Hanging above a sample vial, this part guides a needle into the vial's cap and holds the vial back when the needle is withdrawn. Heights are from its lower face. The arm that carries it has its underside at 22 mm and, above that, a round seat 16 mm across and 6 mm deep, with a 14.2 mm bore further up.

The needle is 2 mm across. Its 13.5 mm holding nut follows it down to 8.5 mm height. The vial's cap is 21 mm across and its top waits 4.5 mm below the part. On the way down the part passes a 22.6 mm opening. The cap grips the needle with about 5 N, and up to 14 N may press on the part. It works close above a 280 °C oven; 500 instruments are made a year.

The part is a cup with a hole in its floor. The nut must enter it, so the bore is 14.2 mm, which leaves 0.35 mm all round. The floor is 7.5 mm thick and stops 1 mm short of the nut.

That thickness holds a 60° funnel, 9.6 mm wide at its mouth, which leads a slightly bent needle to the 3 mm exit hole. The flat face round the hole bears on the cap while the needle pulls out.

The outside is 17 mm, well clear of the 22.6 mm opening. A spigot of 15.96 mm fits the arm's seat and is glued. It is 5.8 mm long, so the shoulder below it meets the arm first. Stripping pushes the shoulder against the arm, and the glue carries only the sleeve's weight.

Stainless 303 stands the heat and turns well. Spigot, outside, bore and funnel are cut in one chucking, so they are concentric.

The model, in build123d:

```python
"""Sleeve."""

from math import radians, tan
from build123d import *

ARM_Z = 247
SLEEVE_Z, SLEEVE_D, SLEEVE_BORE, SLEEVE_SPIGOT, SLEEVE_FLOOR = 225, 17, 14.2, (16, 6), (3, 7.5)
FUNNEL_D = 9.6
FUNNEL_ANGLE = 60
UP = (0, 0, 1)
CUT = Mode.SUBTRACT


def outline(*corners):
    """A sketch through the corners (x, y), or (x, y, radius) where they are rounded."""
    area = sum(a[0] * b[1] - b[0] * a[1] for a, b in zip(corners, corners[1:] + corners[:1]))
    with BuildSketch() as s:
        Polygon(*[c[:2] for c in corners[:: 1 if area > 0 else -1]], align=None)
        for x, y, r in (c for c in corners if len(c) > 2 and c[2]):
            fillet(s.vertices().sort_by_distance((x, y, 0))[0], r)
    return s.sketch


def spin(profile, mode=Mode.ADD, at=(0, 0), angles=(0, 360)):
    """Revolves the corners (r, z) about an upright axis."""
    return revolve(Pos(*at) * Rot(Z=angles[0]) * (Plane.XZ * outline(*profile)), Axis((*at, 0), UP), angles[1] - angles[0], mode=mode)


def steps(start, *sections, edge=0.5, inside=False):
    """The (r, z) contour of stepped diameters (d, up to z), with every open edge chamfered."""
    points, way = [], -1 if inside else 1
    for k, (d, end) in enumerate(sections):
        r = d / 2
        before, after = (way * (d - sections[j][0]) / 2 if 0 <= j < len(sections) else 2 * edge for j in (k - 1, k + 1))
        a, b = (min(edge, step / 2) for step in (before, after))
        points += [(r - way * a, start), (r, start + a)] if a > 0 else [(r, start)]
        points += [(r, end - b), (r - way * b, end)] if b > 0 else [(r, end)]
        start = end
    return points


def socket(d, mouth, floor, edge=0.4):
    """The (r, z) contour of a blind bore with a lead-in, from its lower end."""
    return sorted([(d / 2 + edge, mouth), (d / 2, mouth + (edge if floor > mouth else -edge)), (d / 2, floor)], key=lambda p: p[1])


def turned(outside, inside=None):
    spin(outside + (inside[::-1] if inside else [(0, outside[-1][1]), (0, outside[0][1])]))


SLEEVE_L = ARM_Z - SLEEVE_Z + SLEEVE_SPIGOT[1] - 0.2
SLEEVE_OUTSIDE = steps(0, (SLEEVE_D, ARM_Z - SLEEVE_Z), (SLEEVE_SPIGOT[0] - 0.04, SLEEVE_L), edge=0.3)
SLEEVE_INSIDE = socket(SLEEVE_BORE, SLEEVE_L, SLEEVE_FLOOR[1], 0.2)
FUNNEL_TIP = SLEEVE_FLOOR[1] - FUNNEL_D / 2 / tan(radians(FUNNEL_ANGLE / 2))

with BuildPart() as p:
    turned(SLEEVE_OUTSIDE, [(SLEEVE_FLOOR[0] / 2, z) for z in (0, SLEEVE_FLOOR[1])] + SLEEVE_INSIDE)
    spin([(0, FUNNEL_TIP), (FUNNEL_D / 2, SLEEVE_FLOOR[1]), (0, SLEEVE_FLOOR[1])], CUT)

result = p.part
```
